A gearhead turns the electrode spindle of a spark erosion machine, and this part joins the two while keeping the spindle's 280 V off the earthed gearhead. Measured upward from the foot of the spindle's drive end, that end is a 26 mm square with 5.5 mm corner radii, 26 mm long. The gearhead's 22 mm shaft comes down on the same axis and ends at 43 mm; its 6 mm key stands 2.4 mm proud from 48 to 74 mm, and the housing begins at 81 mm. Peak torque is 82 N m in both directions, and the angle must carry over without play. Keep within 80 mm diameter. Yearly need: 60.

It has to be strong and an insulator at once, so I turn it from G10 glass-epoxy, 56 mm in diameter and 70 mm long, then mill the square and the keyway.

The square socket is 27 mm deep and 0.06 mm tight, which removes the play; its first 2 mm are opened to start it on the spindle. At peak torque the flats see about 45 MPa, from 82,000 N mm over four flats 15 mm wide and 24 mm long, with pressure rising toward their edges.

The upper bore is 29 mm deep and 0.05 mm under the shaft's size. Between bore and socket 14 mm of solid laminate remains, so the two metal ends can't meet. The key is the hardest-worked spot: 82,000 / 12.2 / (2.4 x 22) = 127 MPa on its flank at peak, so I would prove that in a torque test. The wall outside the keyway is still over 11 mm.

The model, in FreeCAD:

```python
"""Insulating coupling. Its square socket is 0.06 tight on the spindle, so that it drives without play; the gearhead's 82 N m press the flats with 45 MPa."""

import FreeCAD as App
import Part
from FreeCAD import Vector

GEARHEAD_90 = (90, 100, 6.6, 80, 10, 8, 22, 48, 6, 110)
DRIVE_SQUARE, DRIVE_R, DRIVE_L, COUPLING_D, COUPLING_L = 26, 5.5, 26, 56, 70  # the spindle's square end, and the coupling on it


def drive_square(height, grow=0):
    half = DRIVE_SQUARE / 2 + grow
    block = Part.makeBox(2 * half, 2 * half, height, Vector(-half, -half, 0))
    corners = [e for e in block.Edges if abs(e.Vertexes[0].Z - e.Vertexes[1].Z) > 0.01]
    return block.makeFillet(DRIVE_R + grow, corners)


def slot(y_min, y_max, width, z):
    """A slot along y, given by the centres of its ends."""
    r = width / 2
    a, b = Vector(r, y_min, z), Vector(r, y_max, z)
    c, d = Vector(-r, y_max, z), Vector(-r, y_min, z)
    return Part.Face(Part.Wire([
        Part.LineSegment(a, b).toShape(),
        Part.Arc(b, Vector(0, y_max + r, z), c).toShape(),
        Part.LineSegment(c, d).toShape(),
        Part.Arc(d, Vector(0, y_min - r, z), a).toShape(),
    ]))


shaft, key, length = GEARHEAD_90[6], GEARHEAD_90[8], COUPLING_L

coupling = Part.makeCylinder(COUPLING_D / 2, length)
coupling = coupling.cut(drive_square(DRIVE_L + 1, -0.03))
coupling = coupling.cut(drive_square(2, 0.1))  # starts it on the square
coupling = coupling.cut(Part.makeCylinder((shaft - 0.05) / 2, 29, Vector(0, 0, length - 29)))

# Chamfers the round edges of both end faces
rims = [e for e in coupling.Edges
        if e.isClosed() and min(abs(e.CenterOfMass.z), abs(e.CenterOfMass.z - length)) < 0.01]
coupling = coupling.makeChamfer(1, rims)

keyway = slot(shaft / 2 - 0.4 * key, shaft / 2 + 0.4 * key, key, length)
coupling = coupling.cut(keyway.extrude(Vector(0, 0, -24)))

result = coupling
Part.show(result)
```
